Beside a robot's upright a servo motor hangs from a plate, and it needs an enclosure that people can touch. In mm, with x from the upright's middle, y from its back and z down from the plate: the motor is 40 square, centred at x −78, y 42, and ends at z 101. It can shift ±2 along x to tension a belt. Its lead outlets reach back to y 12. Below it the leads coil in at least 65 of free height, above a flat lid that carries their socket. Plate and lid both have M3 clearance holes at x −105.5 and −50.5, y 17; at x −105.5, y 50; and at x −50.5, y 61.5. The tool slider runs past at x −36, and another plate lies behind at y 0. The enclosure is slid up over the plugged motor. Dry indoor use; 400 a year.

The enclosure has the same section from plate to lid, so it is a hollow extrusion in 6063-T6, sawn to length. Folded sheet would need a seam and separate nuts; here the screws enter four beads that belong to the profile, tapped M3, 9 mm deep, at both ends.

Outside it measures 64 x 62 mm with 5 mm corners. That leaves 10 mm to the passing slider and 4 mm to the plate behind. The 2 mm wall only has to resist knocks.

The beads are 6.8 mm across and lie on the two side walls. With the motor shifted fully to one side, they still clear it by about 2 mm, so the cover slides over it.

The length is 174 mm: 101 for the motor and 73 for the coiled leads and the back of the socket.

The model, in FreeCAD:

```python
"""Motor cover. x and y are the brief's; z runs up from the lid, so the plate lies at z 174."""

import FreeCAD as App
import Part
from FreeCAD import Vector

PITCH = {2: 0.4, 3: 0.5, 4: 0.7, 5: 0.8, 6: 1.0}
UP = Vector(0, 0, 1)
DOWN = Vector(0, 0, -1)
BEAD_R, PORT_DEPTH = 3.4, 9
TEETH = 24
BELT_PITCH = 3
BELT_TEETH = 76
BELT_SPAN = (BELT_TEETH - TEETH) * BELT_PITCH / 2
MOTOR_X = -BELT_SPAN
SLEEVE_W = 64
SLEEVE_D = 62
SLEEVE_L = 174
SLEEVE_WALL = 2
SLEEVE_R = 5
SLEEVE_Y = 35
SLEEVE_PORTS = [(MOTOR_X + side * 27.5, y) for side, y in ((-1, 17), (1, 17), (-1, 50), (1, 61.5))]  # in line with the holes in plate and lid


def facing(way, level, points):
    """Places on a level face that looks up or down; the points give x and y."""
    return [(Vector(x, y, level), way) for x, y in points]


def drilled(shape, places, d, depth):
    return shape.cut([Part.makeCylinder(d / 2, depth, point, way * -1) for point, way in places])


def tapped(shape, places, size, depth):
    """A blind thread, with its core hole three pitches deeper."""
    shape = drilled(shape, places, size, depth)
    return drilled(shape, places, size - PITCH[size], depth + 3 * PITCH[size])


def sleeve_block(inset=0):
    w, d = SLEEVE_W - 2 * inset, SLEEVE_D - 2 * inset
    block = Part.makeBox(w, d, SLEEVE_L, Vector(MOTOR_X - w / 2, SLEEVE_Y - d / 2, 0))
    corners = [e for e in block.Edges if e.BoundBox.ZLength > SLEEVE_L / 2]
    return block.makeFillet(SLEEVE_R - inset, corners)


beads = [Part.makeCylinder(BEAD_R, SLEEVE_L, Vector(x, y, 0)) for x, y in SLEEVE_PORTS]
sleeve = sleeve_block().cut(sleeve_block(SLEEVE_WALL))
sleeve = sleeve.fuse(beads).removeSplitter()
sleeve = tapped(sleeve, facing(DOWN, 0, SLEEVE_PORTS) + facing(UP, SLEEVE_L, SLEEVE_PORTS), 3, PORT_DEPTH)

result = sleeve.removeSplitter()
Part.show(result)
```
